Fixed front panel that hides the bowl of a bathroom cabinet's ceramic top.

Positions are from the cabinet's left outer face, the floor and the front plane of its carcass.

- Carcass side edges, 15 mm wide, meet its back at 0–15 and 753–768 across.
- A rail 18 mm thick lies behind it at height 592–672, its front face in the front plane.
- The ceramic's rim sits on it at height 772 and overhangs the front plane by 25 mm.
- Door tops are at height 626; the gap should be 2 to 4 mm. Door faces stand 18 mm ahead of the front plane.
- People lean on the rim: 600 N at mid-span.
- Nothing may show from the front.
- Splashed and wiped daily. 10,000 a year.

The panel is 768 x 143, which leaves 3 mm above the doors, and 18 mm thick, so its face lines up with theirs. As a beam on edge it barely notices a person leaning: 600 x 738 / 4 over 18 x 143² / 6 gives 1.8 MPa.

It is routed from MDF and painted white. The front edges are rounded to 1.5 mm and the corners to 2 mm, because paint thins on sharp edges and cloths wear it there.

All fixing is from behind. Two 6 mm dowels at each end, 64 mm apart, enter the edges of the carcass sides and set the height. Three 4 x 30 screws come through the rail at height 650, at 104, 384 and 664 across. They reach 12 mm into the panel; the pilots are 13 deep and leave 5 mm under the painted face.

The part in CadQuery (millimetres):

```python
"""Apron. The origin is in the middle of its back face; y points up the cabinet and -z out to the front."""

import cadquery as cq

T = 15
RAIL_T = 18  # the rail behind the panel
WIDTH, HEIGHT = 768, 772
GAP = 3
FRONT_Z, DOOR_H = 95, 531
APRON_T, APRON_H = T + GAP, HEIGHT - FRONT_Z - DOOR_H - GAP
APRON_SCREWS_X, APRON_SCREWS_Z = (-280, 0, 280), 650  # from behind, through the front rail
CORNER_R, EDGE_R = 2, 1.5
DOWEL_D, DOWEL_IN_FACE = 6, 10
SYSTEM = 32
APRON_SCREW_L, APRON_SCREW_PILOT = 30, 2.8
APRON_Z = HEIGHT - APRON_H / 2

# The board, its front face down
result = (
    cq.Workplane("XY")
    .rect(WIDTH, APRON_H)
    .extrude(-APRON_T)
    .edges("|Z")
    .fillet(CORNER_R)
    .faces("<Z")
    .edges()
    .fillet(EDGE_R)
)

# Dowel holes for the sides
result = (
    result.faces(">Z")
    .workplane(origin=(0, 0, 0))
    .rarray(WIDTH - T, 2 * SYSTEM, 2, 2)
    .hole(DOWEL_D, DOWEL_IN_FACE + 1)
)

# Screw pilots
result = (
    result.faces(">Z")
    .workplane(origin=(0, 0, 0))
    .pushPoints([(x, APRON_SCREWS_Z - APRON_Z) for x in APRON_SCREWS_X])
    .hole(APRON_SCREW_PILOT, APRON_SCREW_L - RAIL_T + 1)
)
```
